- Joins a drone's rotor boom to the rear one of two wing spars. Another fitting, 105 mm ahead, already locates the boom on the front spar.
- Datum: the rear spar's axis, across the aircraft. The spar is a 15.875 mm tube of 6061-T6, and the boom slides on and off it for transport.
- The boom's own 22 mm carbon tube runs fore and aft, its axis 20.5 mm below the datum. The fitting stays on it for good, clocked by a 3 x 32 mm cross-pin.
- The two spars' spacing can vary by a few tenths of a millimetre, and the boom must still slide on freely.
- Load: 115 N from the rear rotor alone, 585 mm behind the front spar, puts about 640 N vertically on this joint.
- Room: 80 mm across, 30 mm below the boom tube's axis.
- 120 a year.

Two close round seats on two spars would jam with the smallest spacing error. As the front fitting locates the boom, this one only needs to hold it vertically. Its seat is therefore a slot, 1 mm longer fore and aft than it is high.

The close seat is only 10 mm long, with wider bores on either side, so a slightly tilted boom doesn't bind either. The spar touches the slot's flat along a line, so 640 N over 10 mm peaks at about 315 MPa (Hertz, aluminium on aluminium). Under such a line 6061-T6 starts to yield at about 1.67 x 276 = 460 MPa, so the seat holds.

The body is milled from 6061-T6 in three set-ups, 32 mm wide to match the pin. A 22.1 mm bore takes the boom tube with room for glue, and a reamed 3 mm hole clocks it. At least 3.7 mm of metal surrounds the spar, except toward the boom tube, where 1.5 mm remains between the two bores. Chamfered mouths help the spar in. Anodising protects the surface.

CAD program (build123d, mm):

```python
"""Rear saddle."""

from build123d import *

SIDES = (1, -1)  # port, starboard
SEAT_PLAY = 0.1
LEAD_IN = 0.5
WING_HEIGHT, INCIDENCE = 322, 4
MAIN_SPAR = (95, 9.5)
REAR_SPAR = (200, 10.5)
MAIN_SPAR_D = 28
REAR_SPAR_D = 15.875
TUBE_D = 22
TUBE_Z = 298
SADDLE_WIDTH, SADDLE_WALL, SADDLE_BOTTOM, SADDLE_LAND, SADDLE_SLOT = 32, 3.5, 284, 10, 1
TUBE_PIN = (3, 32)
WING = Pos(0, 0, WING_HEIGHT) * Rot(-INCIDENCE, 0, 0)


def boss(place, d, z0, z1, mode=Mode.ADD):
    """A cylinder along the z axis of a place."""
    with Locations(place * Pos(0, 0, (z0 + z1) / 2)):
        Cylinder(d / 2, abs(z1 - z0), mode=mode)


def bore(place, d, z0, z1):
    boss(place, d, z0, z1, Mode.SUBTRACT)


def lead_in(place, d):
    """The chamfer at the mouth of a bore; the place's z points out of it."""
    with Locations(place * Pos(0, 0, -LEAD_IN)):
        Cone(d / 2 - LEAD_IN, d / 2 + LEAD_IN, 2 * LEAD_IN, mode=Mode.SUBTRACT)


def toward(way, x=0, y=0, z=0):
    """A place whose z axis points that way."""
    return Pos(x, y, z) * {"+X": Location(Plane.YZ), "-X": Rot(0, 0, 180) * Location(Plane.YZ), "+Y": Rot(-90, 0, 0), "-Y": Rot(90, 0, 0), "+Z": Pos(), "-Z": Rot(0, 180, 0)}[way]


def outboard(side, x, y=0, z=0):
    return toward("+X" if side > 0 else "-X", side * x, y, z)


def on_wing(y, z):
    """World y and z of a point of the wing's section."""
    return tuple((WING * Pos(0, y, z)).position)[1:]


CENTRE_SPARS = ((MAIN_SPAR, MAIN_SPAR_D), (REAR_SPAR, REAR_SPAR_D))


def saddle(spar, d, slot=0):
    """Pinned and bonded on the boom tube, and slides on a wing spar, on whose axis the origin is. A slotted seat is also short, so that the two saddles never bind."""
    drop = on_wing(*spar)[1] - TUBE_Z
    radius = d / 2 + SADDLE_WALL + slot
    with BuildPart() as fitting:
        with BuildSketch(Plane.YZ):
            Circle(radius)
            Rectangle(2 * radius, drop + TUBE_Z - SADDLE_BOTTOM, align=(Align.CENTER, Align.MAX))
        extrude(amount=SADDLE_WIDTH / 2, both=True)
        bore(toward("+Y", z=-drop), TUBE_D + SEAT_PLAY, -radius, radius)
        bore(toward("+X", z=-drop), TUBE_PIN[0], -SADDLE_WIDTH, SADDLE_WIDTH)
        lead_in(toward("+Y", 0, radius, -drop), TUBE_D + SEAT_PLAY)
        if slot:
            with BuildSketch(Plane.YZ):
                SlotCenterToCenter(slot, d + SEAT_PLAY)
            extrude(amount=SADDLE_WIDTH / 2, both=True, mode=Mode.SUBTRACT)
            for side in SIDES:
                bore(outboard(side, SADDLE_LAND / 2), d + SEAT_PLAY + 1.5 * slot, 0, SADDLE_WIDTH)
        else:
            bore(toward("+X"), d + SEAT_PLAY, -SADDLE_WIDTH, SADDLE_WIDTH)
        for side in SIDES:
            lead_in(outboard(side, SADDLE_WIDTH / 2), d + SEAT_PLAY + 1.5 * slot)
    return fitting.part


result = saddle(*CENTRE_SPARS[1], SADDLE_SLOT)
```
